On a CF16 vacuum port, the sealing piece is welded to its tube at whatever angle it lands, so a loose ring has to carry the bolts. Depths are from the mating face.
- The sealing piece is 21.3 mm across down to 4 mm, and 19.0 mm from there to 6.5 mm. The ring pulls on the step between the two.
- The other flange is 33.8 mm across, with six holes for M4 screws on a 27 mm circle.
- The ring must turn to any angle by hand, and slide back along a 9.53 mm tube.
- Six M4 screws, tightened until a copper gasket is crushed.
- Air side of the vacuum wall, baked at 200 °C.
- Each valve has three: 900 a year.

Everything hangs on the lip that pulls the sealing piece forward. The ring is 7.3 mm thick and its front recess is 4 mm deep, which leaves 3.3 mm of lip behind the step. The recess is 21.4 mm and the bore 19.1 mm, so there is 0.05 mm a side to turn in.

It sees no vacuum, so ordinary 304 will do, turned from bar and then drilled. The outside matches the other flange at 33.8 mm, with 0.7 mm chamfers.

The six holes are 4.4 mm on the 27 mm circle. They leave only 0.6 mm of wall to the recess, and 0.4 mm right at the face, so they must be drilled true to the bore. Each hole is broken to 4.8 mm at both faces, which removes burrs that would hold the flanges apart. That means turning the ring over, with a pin in one hole to keep its angle.

CAD program (FreeCAD, mm):

```python
"""Bolt ring."""

import FreeCAD as App
import Part
from FreeCAD import Vector

CF_D, CF_T, CF_CHAMFER = 33.8, 7.3, 0.7
CF_HOLES, CF_HOLE, CF_SINK, CF_PCD = 6, 4.4, 4.8, 27
CF_RECESS = 21.4
CF_BORE = 19.1
CF_SHOULDER = 4


def boss(d, start, end):
    """A cylinder on the axis, between two heights."""
    return Part.makeCylinder(d / 2, end - start, Vector(0, 0, start))


ring = boss(CF_D, 0, CF_T)
rims = [e for e in ring.Edges if isinstance(e.Curve, Part.Circle)]
ring = ring.makeChamfer(CF_CHAMFER, rims)
ring = ring.cut(boss(CF_BORE, 0, CF_T))
ring = ring.cut(boss(CF_RECESS, 0, CF_SHOULDER))

for i in range(CF_HOLES):
    turn = App.Rotation(Vector(0, 0, 1), i * 360 / CF_HOLES)
    low = turn.multVec(Vector(CF_PCD / 2, 0, 0))
    high = low + Vector(0, 0, CF_T)
    ring = ring.cut(Part.makeCylinder(CF_HOLE / 2, CF_T, low))
    # A 90 degree countersink is as deep as its radius
    ring = ring.cut(Part.makeCone(CF_SINK / 2, 0, CF_SINK / 2, low, Vector(0, 0, 1)))
    ring = ring.cut(Part.makeCone(CF_SINK / 2, 0, CF_SINK / 2, high, Vector(0, 0, -1)))

result = ring
Part.show(result)
```
